A tray carries the electronics inside a dry tube of 112 mm bore, 100 a year. From the tube's axis and the rear cap's inner face, the cap has two M3 threads at x = ±8, 20 mm below the axis, inside a skirt of 92 mm bore that reaches 24 mm forward. A camera bulkhead is bolted on 268 mm ahead, with M3 screws at x = ±16, also 20 mm below. A computer stands above on M2.5 posts at x = ±24.5, 132 and 190 mm ahead, and a power board hangs below at x = ±39, 161 and 201 mm ahead. Eight motor drivers, 18 × 34 mm, must shed heat, centred 70 mm ahead at x = ±11 and ±33, above and below. Leads cross between the levels. With the tube off, the tray overhangs from the cap with 0.8 kg centred 170 mm ahead.

The drivers' heat asks for metal, and both ends need upright faces to screw to. A 3 mm sheet of 5052 spreads the heat, bends without cracking and is thick enough to tap for the posts. It is cut by laser, and a lip is bent down at each end.

The tray is 100 mm wide and lies just below the tube's axis, where the bore is 111 mm across. That width cannot enter the cap's skirt, so it stops 37 mm ahead of the cap and a tongue 28 mm wide goes on. With the tube off, 0.8 kg at 170 mm bends the tongue with 1.3 N m, or 32 MPa, well below yield.

A window of 84 × 26 mm lets the drivers' leads pass between the levels. Left bare, its edge could chafe them through to the metal, so it is deburred and lined with edging strip for 3 mm sheet before the leads go in. The strip is 213 mm long, and slit to follow the 4 mm corners; drivers, posts and the tray's sides lie at least 8 mm from the edge, which leaves room for its lips. Two 12 mm holes near the front take grommets for the other leads. The front lip is 50 mm wide, to steady the bulkhead.

The model, in CadQuery:

```python
"""Tray. The origin lies on the sheet's underside, 7 mm below the tube's axis and 135 mm ahead of the rear cap's inner face; y runs aft and z up. Heights in the constants count from the tube's axis."""

import math
import cadquery as cq

HULL_REAR = 135
TRAY_TOP, TRAY_SHEET, TRAY_WIDTH, TRAY_FROM, TRAY_TO = -4, 3, 100, -133, 98
TONGUE, TRAY_LIP, TRAY_DROP = 28, 50, 24
TRAY_REAR_SCREWS, TRAY_FRONT_SCREWS = [(-8, -20), (8, -20)], [(-16, -20), (16, -20)]
TRAY_WINDOW = (27, 84, 26)  # place, width, length; its edge is deburred and lined with slit edging strip
TRAY_WAY = (40, -85, 12)  # two ways for leads, each with a grommet: place and diameter
STACK_HOLES = [(x, y) for x in (-24.5, 24.5) for y in (-55, 3)]  # 58 x 49, the single-board computer's pattern
POWER_HOLES = [(x, y) for x in (-39, 39) for y in (-66, -26)]
CLEAR = {2.5: 2.9, 3: 3.4, 4: 4.5, 5: 5.5, 6: 6.6}
SIDES = (1, -1)


def plate(width, y_from, y_to):
    """A piece of the sheet, its underside at z = 0."""
    return cq.Workplane("XY", origin=(0, y_from, 0)).box(
        width, y_to - y_from, TRAY_SHEET, centered=(True, False, False)
    )


def bent(width, sheet, y, reach):
    """A flange and its bend on a sheet whose underside is z = 0: its outer face stands at y, and it hangs by reach."""
    way = math.copysign(1, y)
    centre = (y - 2 * way * sheet, -sheet)
    inner = y - way * sheet
    s = math.sqrt(0.5) * sheet
    return (
        cq.Workplane("YZ")
        .moveTo(centre[0], sheet)
        .threePointArc((centre[0] + 2 * way * s, centre[1] + 2 * s), (y, centre[1]))
        .lineTo(y, sheet - reach)
        .lineTo(inner, sheet - reach)
        .lineTo(inner, centre[1])
        .threePointArc((centre[0] + way * s, centre[1] + s), (centre[0], 0))
        .close()
        .extrude(width / 2, both=True)
    )


TRAY_UNDER = TRAY_TOP - TRAY_SHEET
TRAY_SETBACK = 9  # the wide part ends this far behind the front lip


def tray_base():
    window = (
        cq.Workplane("XY", origin=(0, TRAY_WINDOW[0], 0))
        .rect(*TRAY_WINDOW[1:])
        .extrude(TRAY_SHEET)
        .edges("|Z")
        .fillet(4)
    )
    return (
        plate(TRAY_WIDTH, TRAY_FROM + TRAY_SETBACK, TRAY_TO)
        .edges("|Z")
        .fillet(4)
        .union(plate(TONGUE, 0, HULL_REAR - 2 * TRAY_SHEET))
        .union(plate(TRAY_LIP, TRAY_FROM + 2 * TRAY_SHEET, 0))
        .cut(window)
        .faces(">Z")
        .workplane(origin=(0, 0, 0))
        .pushPoints([(s * TRAY_WAY[0], TRAY_WAY[1]) for s in SIDES])
        .hole(TRAY_WAY[2])
    )


tray = (
    tray_base()
    .faces(">Z")
    .workplane(origin=(0, 0, 0))
    .pushPoints(STACK_HOLES + POWER_HOLES)
    .hole(2.5)
    .union(bent(TONGUE, TRAY_SHEET, HULL_REAR, TRAY_DROP))
    .union(bent(TRAY_LIP, TRAY_SHEET, TRAY_FROM, TRAY_DROP))
)
for y, places, d in ((HULL_REAR, TRAY_REAR_SCREWS, CLEAR[3]), (TRAY_FROM, TRAY_FRONT_SCREWS, CLEAR[3])):
    screws = (
        cq.Workplane("XZ", origin=(0, y, 0))
        .pushPoints([(x, z - TRAY_UNDER) for x, z in places])
        .circle(d / 2)
        .extrude(math.copysign(TRAY_SHEET, y))
    )
    tray = tray.cut(screws)

result = tray
```
